- A window for a sliding door leaf, so that a technician can see a cabinet's electrics without opening it.
- Datum: the leaf's meeting edge, x into the leaf; heights from its middle.
- It is bonded to the back of an aluminium frame, 360 x 394.5 mm, with a 308 x 342.5 mm opening in its middle.
- The frame's outer 8 mm runs in guide slots at top, bottom and far side and must stay free.
- A safety tag, 14 x 30 x 2 mm, is stuck on the window's back, centred at x = 342. The switch that reads it begins 5 mm behind the frame.
- Storm pressure: 740 Pa.
- Sun, rain, -10 to +35 °C.
- Needed: 40 a year.

The depth behind the frame settles the thickness. Of the 5 mm to the switch, the tag takes 2 mm. A 2 mm pane leaves 1 mm for the bond and the gap; a 3 mm pane would leave none.

At 2 mm the storm still isn't a strength problem: 740 Pa on the 308 mm span gives about 6 MPa, far below what acrylic breaks at. The pane will bow visibly, but nothing stands behind its middle.

The outline is 340 x 374.5 mm, so its edge stays 10 mm inside the frame's, 2 mm clear of the guides. That leaves 16 mm of lap all round for the bond. It also reaches x = 350, just past the tag's edge at 349.

I choose cast acrylic because it stays clear in sunlight and cuts by laser with a clean edge. The corners are rounded to 3 mm. It has no holes, so no screw can start a crack.

CAD program (CadQuery, mm):

```python
"""Plain pane."""

import cadquery as cq

DOOR_H = 420
TRACK = 20
GROOVE_DEPTH = 9.5
LINER_BASE = 1.5
SASH_W = 360
PANE_T = 2
SASH_LAP, SASH_PLAY = GROOVE_DEPTH - LINER_BASE, 1.5
SASH_H = DOOR_H - 2 * (TRACK - SASH_LAP) - SASH_PLAY

lap = SASH_LAP + 2
result = (
    cq.Workplane("XY", origin=(SASH_W / 2, 0, 0))
    .rect(SASH_W - 2 * lap, SASH_H - 2 * lap)
    .extrude(PANE_T)
    .edges("|Z")
    .fillet(3)
)
```
